A powered leg brace drives a test dummy's leg through a steel pin that enters the dummy's bone. The two joint axes never line up exactly, so this part lets the pin turn and also slide along the bone.

The bone is a steel tube, 40 mm square with 3 mm walls. Both side walls have a slot 20 mm wide and 46 long with round ends, lengthwise on the bone. Take the outer wall's outside face as datum: the pin comes in square to it, with a journal of 13.9 mm that tapers to 11 at the tip. Its shoulder, 22 mm across, stops 4.5 mm outside that face, and its tip ends 26 mm inside it.

The drive can push with 800 N across the slot. Sliding is up to 6 mm each way, slow and frequent, and nobody will grease it. The part must not fall into the bone or work its way out. 80 a year.

Steel on steel without grease would wear and squeak, so the block is acetal, which runs dry against both the slots and the pin.

It is turned as a 24 mm cylinder, and two flats are milled 19.9 mm apart to run in the 20 mm slots. The 43 mm body crosses the whole bone and stands 3 mm past the far wall, so both walls share the push. The pin ends not far past the bone's middle, so about three quarters of the push falls on the outer wall. The flats are 13.4 mm long, which gives 600 / (3 × 13.4) = 15 MPa there: acceptable for slow movement. In the round-ended slots the block can travel just over 7 mm each way.

A 30 mm rim, 3 mm thick, rests on the outer wall and keeps the block from falling in. The pin's shoulder, 1.5 mm away, keeps it from coming out. The 14 mm bore is flared to 16 at its mouth, which with the pin's 11 mm tip forgives 2.5 mm. The pin does not find it blind: on a hanging leg the loose block can sink 7 mm to the end of its slots, and must be held in line by hand while the pin goes in.

The model, in build123d:

```python
"""Slide block. Z runs outward along the pin from the block's inner end, and X along the bone; the outer wall's outside face is at z = 43."""

from build123d import *

BOTH = (1, -1)  # the two flats, at +y and -y
BONE = 40
COUPLING_JOURNAL = 14
SLIDER_W = 20
SLIDER_D = 24
SLIDER_RIM = 3
SLIDER_PROFILE = [(7.5, 0), (SLIDER_D / 2 - 1, 0), (SLIDER_D / 2, 1), (SLIDER_D / 2, BONE + 3), (15, BONE + 3), (15, BONE + 3 + SLIDER_RIM), (8, BONE + 3 + SLIDER_RIM),
                  (COUPLING_JOURNAL / 2, BONE + 2 + SLIDER_RIM), (COUPLING_JOURNAL / 2, 0.5)]


def pilot(hole):
    """Diameter and depth of the drill that goes ahead of the tap, reamer or boring head."""
    d = {"tap": hole.d - hole.pitch, "ream": round(hole.d - 0.2, 1), "bore": round(hole.d - 0.5, 1), "drill": hole.d}[hole.kind]
    return round(d, 2), hole.depth + (0 if hole.through else {"tap": 2 * hole.pitch, "ream": 0.5, "drill": 0}[hole.kind])


def drill(holes):
    """Cuts a list of holes in the piece that is being built."""
    cutters = []
    for h in holes:
        core, deep = pilot(h)
        mouth = [(h.head / 2, 0), (h.head / 2, h.sink), (h.d / 2, h.sink)] if h.sink else [(h.head / 2, 0), (h.d / 2, (h.head - h.d) / 2)] if h.head else [(h.d / 2, 0)]
        floor = [(0, h.depth)] if h.through else [(core / 2, h.depth), (core / 2, deep), (0, deep + 0.3 * core)]
        points = [(r, 0, z) for r, z in dict.fromkeys([(0, 0), *mouth, (h.d / 2, h.depth), *floor])]
        cutters.append(Plane(h.at, z_dir=h.along).location * Solid.revolve(Face(Wire.make_polygon(points)), 360, Axis.Z))
    if cutters:
        add(cutters, mode=Mode.SUBTRACT)


def turned(profile, holes=(), grooves=()):
    with BuildPart() as part:
        with BuildSketch(Plane.XZ):
            Polygon(*profile, align=None)
            for d, low, high in grooves:
                with Locations((d / 2, low)):
                    Rectangle(d, high - low, align=Align.MIN, mode=Mode.SUBTRACT)
        revolve(axis=Axis.Z)
        drill(holes)
    return part.part


def block(x, y, z, mode=Mode.ADD):
    """A box between two values on each axis, in the piece that is being built."""
    with Locations((min(x), min(y), min(z))):
        Box(*(abs(b - a) for a, b in (x, y, z)), align=Align.MIN, mode=mode)


def with_flats(shaft, across, low, high):
    with BuildPart() as part:
        add(shaft)
        for s in BOTH:
            block((-across, across), (s * across / 2, s * across), (low, high), Mode.SUBTRACT)
    return part.part


SLIDER_FLATS = (SLIDER_W - 0.1, 0, BONE + 3)

result = with_flats(turned(SLIDER_PROFILE), *SLIDER_FLATS)
```
